A robot's gripper has two sliding jaws and needs fingers to hold turned parts, 65 to 80 mm across and up to 9 kg, lying level between them.

Take the middle of a jaw's top face as the datum, with x pointing away from the other jaw. The face is 80 long and 40 wide and has M8 threads at x = 2 and x = 24. The gripper's body lies 2 mm below it. The jaw's middle moves between 95 and 65 mm from the gripper's centre.

Each jaw presses with 900 N. Parts come out of the machine wet with coolant, and they must not roll or climb out of the grip. Fingers get knocked and are changed in the cell. Two per gripper make 4,000 a year.

The finger is an L: a foot 16 mm thick on the jaw and an upright 62 mm high at its inner end. That profile is the same across the full 40 mm width, so it is milled on its side from flat bar in one pass round.

The inner face is at x = -40, so the gap runs from 110 down to 50 mm and takes both ends of the range. A notch 24 mm high, centred 44 mm up, gives each part two lines of contact per finger, and it cannot roll. At that height an 80 mm part still clears the gripper's body by 6 mm.

The upright tapers from 24 to 16 mm. The grip bends the foot beside it with 900 × 36 = 32 N m, or about 19 MPa, so the thickness is there for stiffness and knocks. An 11 mm radius eases the corner.

C45, blackened, stands the wear. Two M8 screws through the foot let the cell's staff change it.

The model, in FreeCAD:

```python
"""Finger."""

import math
import FreeCAD as App
import Part
from FreeCAD import Vector

CLEARANCE = {3: 3.4, 4: 4.5, 5: 5.5, 6: 6.6, 8: 9, 10: 11, 12: 13.5, 16: 17.5, 20: 24}
FINGER_OUTLINE, FINGER_WIDE = [(-40, 0), (36, 0), (36, 16, 3), (-16, 16, 11), (-24, 62, 3), (-40, 62), (-40, 56), (-34, 44, 11), (-40, 32)], 40
FINGER_BOLTS = (8, 16, [(2, 0), (24, 0)])  # size, grip, places on the joint face


def outline(corners, y):
    """A face across the y axis through corners (x, z) or (x, z, radius)."""
    points, ends = [Vector(c[0], y, c[1]) for c in corners], []
    for k, corner in enumerate(corners):
        p, r = points[k], corner[2] if len(corner) > 2 else 0
        if not r:
            ends.append((p,))
            continue
        a = (points[k - 1] - p).normalize()
        b = (points[(k + 1) % len(points)] - p).normalize()
        half = a.getAngle(b) / 2
        middle = (a + b).normalize()
        ends.append((p + a * (r / math.tan(half)), p + middle * (r / math.sin(half) - r), p + b * (r / math.tan(half))))
    rim = []
    for end, following in zip(ends, ends[1:] + ends[:1]):
        if len(end) > 1:
            rim.append(Part.Arc(*end).toShape())
        rim.append(Part.LineSegment(end[-1], following[0]).toShape())
    return Part.Face(Part.Wire(rim))


def clear(size, grip, places):
    """Clearance holes through the grip."""
    r = CLEARANCE[size] / 2
    return [Part.makeCylinder(r, grip, Vector(x, y, 0)) for x, y in places]


part = outline(FINGER_OUTLINE, -FINGER_WIDE / 2).extrude(Vector(0, FINGER_WIDE, 0))
for hole in clear(*FINGER_BOLTS):
    part = part.cut(hole)

result = part
Part.show(result)
```
